Design the end cap of a small air cylinder for a construction toy. It closes the barrel for good and keeps the rod seal in place. Distances are along the axis from the barrel's mouth.

- Barrel end: 14.2 mm across for the last 7.1 mm.
- Two round studs, 3.4 mm across and 0.7 mm high, stand on opposite sides, 3.6 mm back from the mouth. They are ramped toward the mouth.
- A hose nipple, about 3.4 mm across at the barrel, stands a quarter turn from the studs, 1.9 mm back.
- The rubber rod seal lies on the mouth. It is 14.1 mm across and 1.9 mm thick, and must be squeezed to 1.6 mm.
- A 4.5 mm steel rod slides through.
- The piston ends its stroke against this end, with 28 N at the working pressure of 2.5 bar. There is no relief valve, so it can reach 57 N at about 5 bar, where a hose lifts off its nipple.
- Closed in one push on the factory line, with no glue or screws.
- 160,000 needed a year.

A single push has to close the cylinder, so the cap snaps on. Two 3.5 mm windows in its skirt drop over the barrel's studs. At 57 N the studs bear on the window edges with about 13 MPa (57 / (2 x 3.4 x 0.65)), which ABS carries, as it yields near 40 MPa.

The skirt is 7 mm long and about 0.9 mm thick, thin enough to spread over the ramps. That strain is the shape's weak point and needs proving on samples. A 3.7 mm slot, open at the skirt's edge, lets the cap slide past the nipple and helps the skirt give.

Inside, a 1.6 mm deep seat sets the seal's squeeze once the windows catch. The end wall is 1.5 mm thick, with a 4.7 mm hole that leaves the rod 0.1 mm all round.

The cap is injection moulded. A core forms the bore, and side cores form the windows and slot.

CAD program (build123d, mm):

```python
"""Cylinder cap."""

from collections import namedtuple
from functools import cache
from build123d import *

M = 8
WALL = 1.5
NIPPLE_D = 3.2
Bore = namedtuple("Bore", "d outside eye neck cap rod spigot press groove cup grip drag stud")
FAT = Bore(d=12, outside=15.4, eye=7.3, neck=14.2, cap=16.2, rod=4.5, spigot=3, press=0.04, groove=8.2, cup=0.85, grip=0.2, drag=4.5, stud=0.7)
SEAL_T = 1.6
CAP_SKIRT = 7
STUD_D = 3.4
STUD_BACK = 3.6
PORT_IN = 1


def turned(profile):
    """A solid of revolution about z, from (radius, z) points."""
    with BuildPart() as part:
        with BuildSketch(Plane.XZ):
            Polygon(*profile, align=None)
        revolve(axis=Axis.Z)
    return part.part


def along_x(x=0, y=0, z=0, way=1):
    """Lays a feature's z along +x or -x."""
    return Location((x, y, z), (0, 90 * way, 0))


def stud_outline(bore, play=0):
    """The outline of a stud, or with play that of its window: round for this cylinder, square for any other bore."""
    with BuildSketch() as sketch:
        Circle(STUD_D / 2 + play) if bore is FAT else Rectangle(STUD_D + 2 * play, STUD_D + 2 * play)
    return sketch.sketch


def cap(bore):
    """x = 0 at the barrel's mouth. Two windows snap over the barrel's studs; a slot passes the head nipple."""
    with BuildPart() as part:
        with BuildSketch(Plane.YZ.offset(-CAP_SKIRT)):
            Circle(bore.cap / 2) if bore is FAT else RectangleRounded(bore.cap, bore.cap, 2)
        extrude(amount=CAP_SKIRT + SEAL_T + WALL, taper=0.5)
        with Locations(along_x()):
            add(turned([(0, -CAP_SKIRT), (bore.neck / 2 + 0.08, -CAP_SKIRT), (bore.neck / 2, SEAL_T), (bore.rod / 2 + 0.1, SEAL_T), (bore.rod / 2 + 0.1, M), (0, M)]), mode=Mode.SUBTRACT)
        with BuildSketch(Plane.XZ):
            with Locations((-CAP_SKIRT - PORT_IN - 0.9, 0)):
                SlotCenterToCenter(2 * CAP_SKIRT, NIPPLE_D + 0.5)
        extrude(amount=-bore.cap, mode=Mode.SUBTRACT)
        with BuildSketch(Pos(-STUD_BACK, 0, 0)):
            add(stud_outline(bore, 0.05))
        extrude(amount=bore.cap, both=True, mode=Mode.SUBTRACT)
    return part.part


@cache
def make_cylinder_cap():
    return cap(FAT)


result = make_cylinder_cap()
```
